Pumps lie in stores for months and must arrive clean inside. Design a cover for the suction port that a fitter can pull off by hand, without a tool, just before he bolts on the line.

The port is a plain 20 mm bore in the middle of a flat machined pad, 43 x 65 mm. Four M6 holes surround it on a 40 mm circle, at 45 degrees to the pad's edges; cover these too. The bore is clear for at least 15 mm.

There is no pressure, only a film of oil, knocks in transport and the odd wet yard. It is used once. We ship 4,000 pumps a year, each with one such port.

A cover that is thrown away should be one cheap piece, so I mould it in black LDPE, which is soft enough to grip a plain bore.

A hollow plug holds it. The plug is 20.3 mm across at the pad and 20.2 at 5 mm depth, so the bore squeezes it. Its last 3 mm narrows to 19.7 mm and finds the hole. The plug's wall is about 1 mm, which lets it give.

Round the plug is a shallow tray, 40 mm square and 5.5 mm high, with a 1.5 mm top and sides that thicken from 1.5 mm at the rim to 1.8 mm. It reaches over all four screw holes, whose outer edges lie 17.1 mm from the centre lines. Its sides slope by 25 degrees, so it leaves the mould easily and sheds knocks.

A notch 12 mm wide and 1.5 high in one edge of the rim lets a finger nail get under it. It opens the tray there, but the plug still closes the port.

The model, in FreeCAD:

```python
"""Inlet cover."""

import math
import FreeCAD as App
import Part
from FreeCAD import Vector

INLET_D = 20
INLET_CAP = (40, 5.5)
CAP_R = 8
CAP_RIM = 1
CAP_SLOPE = 25
CAP_WALL = 1.5
CAP_FILLET = 0.4
PLUG_L, PLUG_LEAD, PLUG_WALL, PLUG_GRIP, PLUG_DRAFT = 5, 3, 1, 0.3, 0.6  # the thin plug is squeezed into the port
NAIL_W, NAIL_H, NAIL_DRAFT = 12, 1.5, 5  # a notch in the rim's +x edge to pull the cover off by

Z = Vector(0, 0, 1)


def tan(degrees):
    return math.tan(math.radians(degrees))


def nail_notch(width):
    """The room for a finger nail under a port cover's rim."""
    x = width / 2 - 2 * CAP_WALL
    top = NAIL_W / 2
    bottom = top - NAIL_H * tan(NAIL_DRAFT)
    profile = Part.makePolygon([
        Vector(x, -top, 0),
        Vector(x, -bottom, -NAIL_H),
        Vector(x, bottom, -NAIL_H),
        Vector(x, top, 0),
        Vector(x, -top, 0),
    ])
    return Part.Face(profile).extrude(Vector(width, 0, 0))


def sloped_block(width, radius, top, bottom):
    """A square block with round corners that narrows by CAP_SLOPE from top down to bottom."""
    half = width / 2
    c = half - radius
    inset = (top - bottom) * tan(CAP_SLOPE)
    profile = Part.makePolygon([
        Vector(-half, -c, top),
        Vector(inset - half, -c, bottom),
        Vector(half - inset, -c, bottom),
        Vector(half, -c, top),
        Vector(-half, -c, top),
    ])
    bar = Part.Face(profile).extrude(Vector(0, 2 * c, 0))
    corner = Part.makeCone(radius - inset, radius, top - bottom, Vector(c, c, bottom), Z, 90)
    corners = [corner.rotated(Vector(), Z, angle) for angle in (0, 90, 180, 270)]
    return bar.multiFuse([bar.rotated(Vector(), Z, 90)] + corners).removeSplitter()


def fillet_bottom(shape, radius):
    """Round the edges of the lowest face."""
    face = min(shape.Faces, key=lambda f: f.CenterOfMass.z)
    return shape.makeFillet(radius, face.Edges)


def port_cover(width, height, port):
    """A shallow tray with a hollow plug; its rim lies on z = 0, the plug points to +z."""
    rim = Part.makeBox(width, width, CAP_RIM, Vector(-width / 2, -width / 2, -CAP_RIM))
    rim = rim.makeFillet(
        CAP_R, [e for e in rim.Edges if abs(e.CenterOfMass.z + CAP_RIM / 2) < 1e-3]
    )
    inside = width - 2 * CAP_WALL
    root, tip = CAP_WALL - height, PLUG_L + PLUG_LEAD
    room = sloped_block(inside, CAP_R - CAP_WALL, 0, root)

    tray = fillet_bottom(sloped_block(width, CAP_R, -CAP_RIM, -height), 1)
    cover = rim.fuse(tray).cut(room).cut(nail_notch(width))

    r = (port + PLUG_GRIP) / 2
    r_root, r_lead = [r - z * tan(PLUG_DRAFT) for z in (root, PLUG_L)]
    plug = Part.makeCone(r_root, r_lead, PLUG_L - root, Vector(0, 0, root)).fuse(
        Part.makeCone(r_lead, r - PLUG_GRIP, PLUG_LEAD, Vector(0, 0, PLUG_L))
    )

    r_bore = port / 2 - PLUG_WALL
    bore = Part.makeCone(
        r_bore - (tip - root) * tan(PLUG_DRAFT), r_bore, tip - root, Vector(0, 0, root)
    )
    bore = fillet_bottom(bore, CAP_FILLET)

    cover = cover.fuse(plug).removeSplitter()
    plug_root = [
        e for e in cover.Edges
        if len(e.Vertexes) == 1 and abs(e.CenterOfMass.z - root) < 1e-3
    ]
    return cover.makeFillet(CAP_FILLET, plug_root).cut(bore)


result = port_cover(*INLET_CAP, INLET_D)
Part.show(result)
```
